Gearbox covers are moved in or out by small amounts at assembly, to set bearing play and gear backlash. This leaf goes under a cover's flange.

- It works with a second leaf of the same outline, 0.15 mm thick. Together they must make any pack from 0.3 mm up in steps of 0.05 mm.
- The flange is 112 mm across, with two flats 98.4 mm apart and their corners rounded to 4 mm. Nothing may stick out past it.
- The cover's pilot, 77.98 mm across, passes through the middle.
- Four M8 screws pass through on a 94 mm circle, at 45 degrees to the flats.
- It is clamped flat by the screws. An O-ring on the pilot does the sealing.
- Three per gearbox as a nominal set: 9,000 a year.

A 0.2 mm leaf completes the set. With the 0.15 mm leaf it gives 0.30, 0.35, 0.40 and 0.45 mm, and further leaves continue the steps.

It is stamped from DC01 steel sheet. At 9,000 a year a die pays, and the same die outline serves the thinner leaf. Steel keeps its thickness under the screws, where a soft gasket would creep and lose the setting.

The outline follows the flange, flats included, so the whole seat is supported. The middle hole is 78.4 mm, 0.42 mm larger than the pilot, so the leaf slips over it. The 9 mm screw holes are loose for M8. The narrowest web, between a screw hole and the middle hole, is 3.3 mm, wide enough to stamp and handle flat.

The model, in CadQuery:

```python
"""Shim."""

from math import cos, radians
import cadquery as cq

HEIGHT = 104.8
PAD_H = 3.2
ROOF = HEIGHT / 2 - PAD_H
BORE_D = 78
SHIM_T = 0.2
SHIM_PLAY = 0.4
FLANGE_D = 112
FLAT_R = 4
SCREW_CIRCLE = 94
SCREW_HOLE = 9
SCREW_AT = SCREW_CIRCLE / 2 * cos(radians(45))
SCREWS = [(x * SCREW_AT, y * SCREW_AT) for x, y in ((1, 1), (-1, 1), (-1, -1), (1, -1))]


def flange(thickness):
    """Round, with two flats that lie flush with the housing."""
    flats = cq.Workplane("XY").rect(2 * FLANGE_D, 2 * ROOF).extrude(thickness)
    return (
        cq.Workplane("XY")
        .circle(FLANGE_D / 2)
        .extrude(thickness)
        .intersect(flats)
        .edges("|Z")
        .filter(lambda e: abs(e.Center().y) > 1)
        .fillet(FLAT_R)
    )


thickness = SHIM_T

shim = (
    flange(thickness)
    .faces(">Z")
    .workplane(origin=(0, 0, 0))
    .hole(BORE_D + SHIM_PLAY)
    .pushPoints(SCREWS)
    .hole(SCREW_HOLE)
)

result = shim
```
